- Buoyancy for one corner of a hollow handle that must float upright on a pool cleaner. Wanted: at least 4 N of lift, down to 5 m depth.
- Datum: middle of the handle's pivot line; x across, y toward the grip, z through the thickness. The handle's two shells meet at z 0.
- Cavity, as x: y range, half height:
  - 65: 240 to 272, 15
  - 100: 210 to 273, 31
  - 140: 183 to 274, 42
  - 180: 163 to 275, 48
  - 221: 150 to 275, 50
- The cavity is blunt at the grip side and thins toward the pivot.
- A dent in each shell limits the half height to 32 around x 128 to 190.
- From x 213 outward the handle's arm needs the space.
- Screw bosses up to 14.2 mm across run through at (176, 216).
- The shells fill with water. 12,000 a year.

Since the shells flood, the lift must come from something that cannot fill: closed-cell foam of about 60 g a litre. It is moulded to shape in one piece, between two mould halves that part at z 0.

The block follows the cavity with about 0.4 mm of clearance, but is flat at 31.4 mm above and below the middle. That passes under both dents, and makes the piece symmetrical, so it can't go in upside down.

It ends at x 209, clear of the arm. A hole of 14 mm at the middle, widening outward, passes the screw bosses, which also hold the float in place.

The volume is roughly 0.6 litre. It lifts 0.6 × 9.81 × 0.94 ≈ 5.5 N, above the 4 N asked for.

The part in CadQuery (millimetres):

```python
"""Float."""

import math
import cadquery as cq

DRAFT = 1
HANDLE_WALL = 2.8
ARM_IN = 213
FLOAT_ROWS = [(62, 236, 275, 18, -3), (100, 206, 276, 34, 0), (140, 179, 277, 45, 2), (180, 159, 278, 51, 3), (224, 146, 278, 53, 4)]
FLOAT_SECTION = [(0, 0), (0.05, 0.36), (0.28, 0.72), (0.58, 0.95), (0.8, 1), (0.91, 0.86), (0.98, 0.4), (1, 0)]
DENT_Z = 35
FLOAT_SCREW = (176, 216)


def lean(height, degrees=DRAFT):
    return abs(height) * math.tan(math.radians(degrees))


def peg(d, z0, z1, draft=DRAFT):
    """A boss or core pin, d across at its free end z0, which thickens toward z1."""
    ends = sorted([(z0, d / 2), (z1, d / 2 + lean(z1 - z0, draft))])
    return cq.Workplane(obj=cq.Solid.makeCone(ends[0][1], ends[1][1], abs(z1 - z0), cq.Vector(0, 0, ends[0][0])))


def block(x0, x1, y0, y1, z0, z1, draft):
    """A box of this size at z0, which narrows toward z1."""
    less = lean(z1 - z0, draft)
    return (
        cq.Workplane("XY", origin=((x0 + x1) / 2, (y0 + y1) / 2, z0))
        .rect(x1 - x0, y1 - y0)
        .workplane(offset=z1 - z0)
        .rect(x1 - x0 - 2 * less, y1 - y0 - 2 * less)
        .loft(ruled=True)
    )


def float_section(x, near, far, high, tilt):
    """Half a float across the handle: blunt at the far end, running out toward the pivot."""
    spot = lambda u, v: cq.Vector(x - lean(v * high, tilt), near + u * (far - near), v * high)
    way = lambda s: cq.Vector(-s * lean(1, tilt), 0.09, s)
    curve = cq.Edge.makeSpline(
        [spot(*p) for p in FLOAT_SECTION],
        tangents=[way(1) * high, way(-1) * high],
        parameters=[0, 0.36, 1, 1.75, 2.3, 2.62, 3.1, 3.5],
        scale=False,
    )
    return cq.Wire.assembleEdges([curve, cq.Edge.makeLine(spot(1, 0), spot(0, 0))])


def float_body(inset):
    rows = [(x, near + inset * 1.25, far - inset, high - inset * 1.05, tilt) for x, near, far, high, tilt in FLOAT_ROWS]
    rows[0], rows[-1] = (rows[0][0] + inset, *rows[0][1:]), (rows[-1][0] - inset, *rows[-1][1:])
    return cq.Workplane(obj=cq.Solid.makeLoft([float_section(*row) for row in rows]))


def make_float():
    return (
        float_body(HANDLE_WALL + 0.4)
        .intersect(block(FLOAT_ROWS[0][0] + 20, ARM_IN - 4, 100, 300, 0, DENT_Z - HANDLE_WALL - 0.8, 2))
        .cut(peg(14, 0, 60, 1.5).translate((*FLOAT_SCREW, 0)))
        .mirror("XY", union=True)
    )


result = make_float()
```
